One holder per rotor, 400,000 a year, ties a small motor and its rotor shaft together so that their gears stay in mesh. Datum: rotor axis, heights from the body's seam, x outward.

The motor is 8.5 x 20 mm at x = −16, face at −3.2, shaft down, with a 4.6 mm pinion that must pass through. The can reaches about 86 °C. The 2 mm shaft runs in two 5 x 2.5 mm ball bearings. Its 28.9 mm gear has its top at −5, and the hub reaches −4.2. The propeller hub starts at 17.3, above a 7.5 mm hole in the upper shell.

Lower-shell posts support it at height −4.2 at x = −17.5, y = ±7.3, with recesses 3.4 mm across and 0.6 deep. Upper-shell bosses meet it there at height 0, and 1.7 mm screws pass through. A rib also supports it from x = 15.3. Full throttle gives 0.8 N of lift and 9.5 mN m.

Heat and a steady grip settle the material. At 86 °C a plain plastic would creep and let the motor slip, so this is 30% glass-filled nylon, moulded in one piece to fix the 16 mm centres.

The can sits in a slotted socket. Its bore is 8.41 mm at the bottom and about 8.49 at 6.5 mm up, so it stays tight over that whole length in spite of the mould's draft. A 6.5 mm opening below lets the pinion through.

The shaft tube is 7.2 mm across, with a bearing pressed into each end. Their middles are 18.7 mm apart, which steadies the propeller above. Gear load is small: 9.5 mN m / 14.2 mm = 0.67 N. A 1 mm base plate with ribs therefore joins tube and socket and stays clear of the gear. Posts at the two ears fill the space between the shells, and short spigots below them drop into the recesses. A tongue reaches out to the third support.

The part in CadQuery (millimetres):

```python
"""Motor holder. About the rotor's axis; x points away from the body."""

import math
import cadquery as cq

ARM = 110
DRAFT = 0.6
CLEAR = 1.9
POD_SCREW = 92.5
POD_SCREW_OFF = 7.3
MODULE = 0.4
PINION_TEETH = 9
GEAR_TEETH = 71
CENTRES = MODULE * (PINION_TEETH + GEAR_TEETH) / 2
MOTOR_D = 8.5
BEARING_D = 5
BEARING_W = 2.5
MOTOR_PRESS = 0.09
BEARING_PRESS = 0.05
GRIP = 2.9
MOTOR_GRIP = 6.5
HOLDER_LOW, MOTOR_FACE, SOCKET_TOP, TUBE_D, TUBE_TOP, PINION_WAY = -4.2, -3.2, 4.8, 7.2, 17, 6.25


def tan(degrees):
    return math.tan(math.radians(degrees))


def peg(x, y, root, tip, d, draft=DRAFT):
    """A round boss or hole, d across at its tip."""
    h, pnt, up = abs(tip - root), cq.Vector(x, y, root), cq.Vector(0, 0, tip - root)
    if draft:
        return cq.Solid.makeCone(d / 2 + h * tan(draft), d / 2, h, pnt, up)
    return cq.Solid.makeCylinder(d / 2, h, pnt, up)


def rib(x0, x1, y0, y1, root, tip, draft=DRAFT):
    """A rib, block or pocket with these sizes at its tip."""
    h = abs(tip - root)
    more = h * tan(draft)
    plane = cq.Plane(((x0 + x1) / 2, (y0 + y1) / 2, root), (1, 0, 0), (0, 0, tip - root))
    return cq.Workplane(plane).rect(x1 - x0 + 2 * more, y1 - y0 + 2 * more).extrude(h, taper=draft)


POD_SCREWS = [(POD_SCREW, s * POD_SCREW_OFF) for s in (-1, 1)]

ears = [(x - ARM, y) for x, y in POD_SCREWS]
plate = MOTOR_FACE - HOLDER_LOW
holder = (
    cq.Workplane("XY", origin=(0, 0, HOLDER_LOW))
    .circle(TUBE_D / 2 + 0.6).extrude(plate)
    .moveTo(-CENTRES, 0).circle(MOTOR_D / 2 + 1.3).extrude(plate)
    .moveTo(ears[0][0], 0).slot2D(2 * POD_SCREW_OFF + 4.2, 4.2, 90).extrude(plate)
    .moveTo(-CENTRES / 2, 0).rect(CENTRES, 6).extrude(plate)
    .moveTo(8, 0).rect(16, 3).extrude(plate)
    .union(peg(0, 0, MOTOR_FACE, TUBE_TOP, TUBE_D))
    .union(peg(-CENTRES, 0, MOTOR_FACE, SOCKET_TOP, MOTOR_D + 1.8))
    .union(rib(-CENTRES + 4.5, -3, -0.5, 0.5, MOTOR_FACE, SOCKET_TOP - 1))
    .union(rib(3, 15, -0.4, 0.4, MOTOR_FACE, -1.2))
)
for x, y in ears:
    holder = holder.union(peg(x, y, MOTOR_FACE, 0, 3.5)).union(peg(x, y, HOLDER_LOW, HOLDER_LOW - 0.5, 3.25))

# motor socket, slotted to grip, and the two bearing seats
bore, drawn = (MOTOR_D - MOTOR_PRESS) / 2, (MOTOR_GRIP - GRIP) * tan(DRAFT)
socket = (
    cq.Workplane("XZ", origin=(-CENTRES, 0, MOTOR_FACE))
    .polyline([(0, 0), (bore, 0), (bore, GRIP), (bore + drawn, MOTOR_GRIP),
               (bore + 0.3, SOCKET_TOP - MOTOR_FACE), (0, SOCKET_TOP - MOTOR_FACE)])
    .close()
    .revolve(360, (0, 0, 0), (0, 1, 0))
)
holder = holder.cut(socket).cut(peg(-CENTRES, 0, HOLDER_LOW, 0, PINION_WAY, 2))
for a in (-55, 55):
    slot = rib(3, 6.5, -0.6, 0.6, SOCKET_TOP + 1, -1)
    holder = holder.cut(slot.rotate((0, 0, 0), (0, 0, 1), a).translate((-CENTRES, 0, 0)))
holder = (
    holder
    .cut(peg(0, 0, HOLDER_LOW, HOLDER_LOW + BEARING_W, BEARING_D - BEARING_PRESS, 0))
    .cut(peg(0, 0, TUBE_TOP, TUBE_TOP - BEARING_W, BEARING_D - BEARING_PRESS, 0))
    .cut(peg(0, 0, HOLDER_LOW, TUBE_TOP, 3.7))
)
for x, y in ears:
    holder = holder.cut(peg(x, y, HOLDER_LOW - 1, 1, CLEAR, 0))

mouths = holder.edges("%CIRCLE").filter(
    lambda e: abs(e.radius() - (BEARING_D - BEARING_PRESS) / 2) < 1e-4
    and abs(e.Center().z - (HOLDER_LOW + TUBE_TOP) / 2) > 10
)
result = mouths.chamfer(0.2)
```
